On the side of a gripper's body, an M8 inductive switch, 8 mm across, has to be held upright with its axis 5.5 mm off the wall. The wall there is a flat pocket, 25 mm wide and 18 high, with three M3 threads 5 mm deep. From the pocket's lower edge and its middle, which is also the switch's line, they lie at 4.0 and 11.4 mm height, 6.6 mm to one side, and at 7.7 mm height, 6.6 mm to the other. The switch slides in from below up to a stop and must be freed and fixed again without loosening the holder itself. The head above overhangs the wall by about 17 mm. 800 holders a year.

Holding the block and clamping the switch are separate jobs, so the three screws are split: two on one side fix the block, the third draws a slit shut.

The block is 21 × 15 mm and 11 mm thick, which puts the 8 mm hole in the middle of its thickness with 1.5 mm of wall in front and behind. A 0.8 mm slit runs from one edge into the hole. The third screw crosses it and squeezes the switch, while the other side stays tight on the wall.

Acetal is springy enough to close on the switch and open again, and does not mar its thread. The block is milled, drilled and slit, which needs no mould. The screw holes are 3.2 mm, with counterbores 5.8 mm wide and 3 mm deep. M3 × 12 screws then reach 4 mm into the wall's threads.

The part in FreeCAD (millimetres):

```python
"""Sensor bracket. A slit clamp; x runs outward from its back, z up from its underside, 0.2 mm above the pocket's lower edge."""

import FreeCAD as App
import Part
from FreeCAD import Vector

FLUTE_FLOOR_R = 57.5
SENSOR_R, SENSOR_D = 63, 8
BRACKET_T, BRACKET_W, BRACKET_H, BRACKET_CORNER = 11, 21, 15, 1.5
BRACKET_SCREWS = ((6.6, 3.8), (6.6, 11.2), (-6.6, 7.5))  # two hold the bracket, the third draws its slit shut
BRACKET_CBORE_D, BRACKET_CBORE = 5.8, 3
BRACKET_HOLE_D = 3.2
SLIT_W = 0.8
OUT = Vector(1, 0, 0)

sensor = SENSOR_R - FLUTE_FLOOR_R
part = Part.makeBox(BRACKET_T, BRACKET_W, BRACKET_H, Vector(0, -BRACKET_W / 2, 0))
part = part.makeFillet(BRACKET_CORNER, [e for e in part.Edges if e.BoundBox.XLength > BRACKET_T / 2 and e.BoundBox.YLength < 0.01 and e.BoundBox.ZLength < 0.01])

cuts = [
    Part.makeCylinder(SENSOR_D / 2, BRACKET_H, Vector(sensor, 0, 0)),
    Part.makeBox(SLIT_W, BRACKET_W, BRACKET_H, Vector(sensor - SLIT_W / 2, -BRACKET_W, 0)),
]
for y, z in BRACKET_SCREWS:
    cuts.append(Part.makeCylinder(BRACKET_HOLE_D / 2, BRACKET_T, Vector(0, y, z), OUT))
    cuts.append(Part.makeCylinder(BRACKET_CBORE_D / 2, BRACKET_CBORE, Vector(BRACKET_T - BRACKET_CBORE, y, z), OUT))
for cut in cuts:
    part = part.cut(cut)

result = part.removeSplitter()
Part.show(result)
```
